- This wall closes the front of a control box on a water-worked model and holds the noses of three hand syringes.
- Datum: deck top, middle of the box.
- Deck, 3 mm thick: two slots 9.92 × 2.92 mm at ±44 mm, open from below.
- Lid: two tabs 10 × 3 mm at ±44 mm, centred 24 mm up.
- Floor lying on the deck: two tabs 10 × 3 mm at ±32.5 mm.
- Syringes: level axes at 0 and ±32.5 mm, 13 mm up. Each has a flat shoulder 12 mm across and a nozzle tapering from 4.6 to 4.0 mm over 10 mm. A soft tube is pushed on from the front.
- Load: 50 N on one syringe, pushing the wall outward.
- Built by pupils with ordinary classroom tools, no glue. 3,000 needed yearly.

The wall has to grip three tapered nozzles and take a thumb's push. It is laser-cut from 3 mm plywood, 114 × 29.5 mm, which leaves 4 mm above the lid.

Each nozzle hole is a straight 4.3 mm. The cone is 4.6 mm at its shoulder and 4.42 mm at the far face, so it wedges through the whole sheet while the shoulder bears flat. The tube, pushed up to the wall, keeps it there.

With 50 N on the middle syringe and the wall held only at its feet, 88 mm apart, the section through the hole sees 1,100 N mm / 37.8 mm³ = 29 MPa. Samples should prove that. The face grain must run along the 114 mm: three-ply birch of 3 mm is good for some 65 MPa that way, but only some 10 MPa across it, and would break. The feet do bend across it: with nothing else to stop the wall tipping, their two slit tabs would see 50 N × 13 mm / 25.5 mm³ = 25 MPa and break. So the lid must hold the top, with 50 N × 13 / 24 = 27 N on its two tabs; samples pushed in the complete box must show that their grip is enough.

The two feet are 10 mm tabs with a 1.5 mm slit, 7.2 mm deep, for a 2.2 × 6.5 mm tapping screw from under the deck. The lid gets closed slots, 0.08 mm tight. The floor gets open notches, which the deck closes from below.

The model, in FreeCAD:

```python
"""Front wall, laid flat: X runs across the box from its middle, Y up from the deck's top, Z through the sheet."""

import FreeCAD as App
import Part
from FreeCAD import Vector

T = 3
TIGHT = 0.08                # a fixed slot is this much smaller than its tab, both ways; along its length it grips whatever the sheet
TAB_LEAD = 0.4              # lead-in at every tab's corners
SLIT = 1.5                  # a tapping screw bites in the slit of its tab
SLIT_SPARE = 0.7            # slit beyond the screw's tip
SCREW_L = 6.5
CORNER_R = 1.5
BOX_W = 114
BOX_H = 29.5
LID_Z, BOX_TAB, BOX_TAB_Y = 22.5, 10, 44
CONTROL_PITCH, CONTROL_H = 32.5, 13
NOZZLE_HOLE = 4.3           # the Luer cone wedges in it, 0.3 to 0.12 tight; the standard's shortest (7.5 long, 4.45 at its root) still grips


def plate(width, height, x=0, y=0):
    """A piece of the sheet, centred on x and standing on y."""
    return Part.makeBox(width, height, T, Vector(x - width / 2, y, 0))


def upright_edges(shape):
    """The edges that run through the sheet."""
    return [e for e in shape.Edges if e.BoundBox.ZLength > T / 2]


def slot(length, x, y):
    """The hole for a fixed tab, lying along X, with its middle at x, y."""
    width = T - TIGHT
    return plate(length - TIGHT, width, x, y - width / 2)


def tabs(span, width, x):
    """A strip along Y whose two ends are tabs; laid on a plate's edge, one end stands out."""
    strip = plate(width, span, x, -span / 2)
    return strip.makeChamfer(TAB_LEAD, upright_edges(strip))


wall = plate(BOX_W, BOX_H)
top_corners = [e for e in upright_edges(wall) if e.CenterOfMass.y > BOX_H / 2]
wall = wall.makeFillet(CORNER_R, top_corners)
wall = wall.multiFuse([tabs(2 * T, BOX_TAB, x) for x in (-BOX_TAB_Y, BOX_TAB_Y)]).removeSplitter()

cuts = []
for x in (-BOX_TAB_Y, BOX_TAB_Y):
    cuts.append(plate(SLIT, SCREW_L + SLIT_SPARE, x, -T))
    cuts.append(slot(BOX_TAB, x, LID_Z + T / 2))
for x in (-CONTROL_PITCH, CONTROL_PITCH):
    cuts.append(plate(BOX_TAB - TIGHT, T, x))     # the deck closes these notches under the floor's tabs
for x in (-CONTROL_PITCH, 0, CONTROL_PITCH):
    cuts.append(Part.makeCylinder(NOZZLE_HOLE / 2, T, Vector(x, CONTROL_H, 0)))

result = wall.cut(cuts).removeSplitter()
Part.show(result)
```
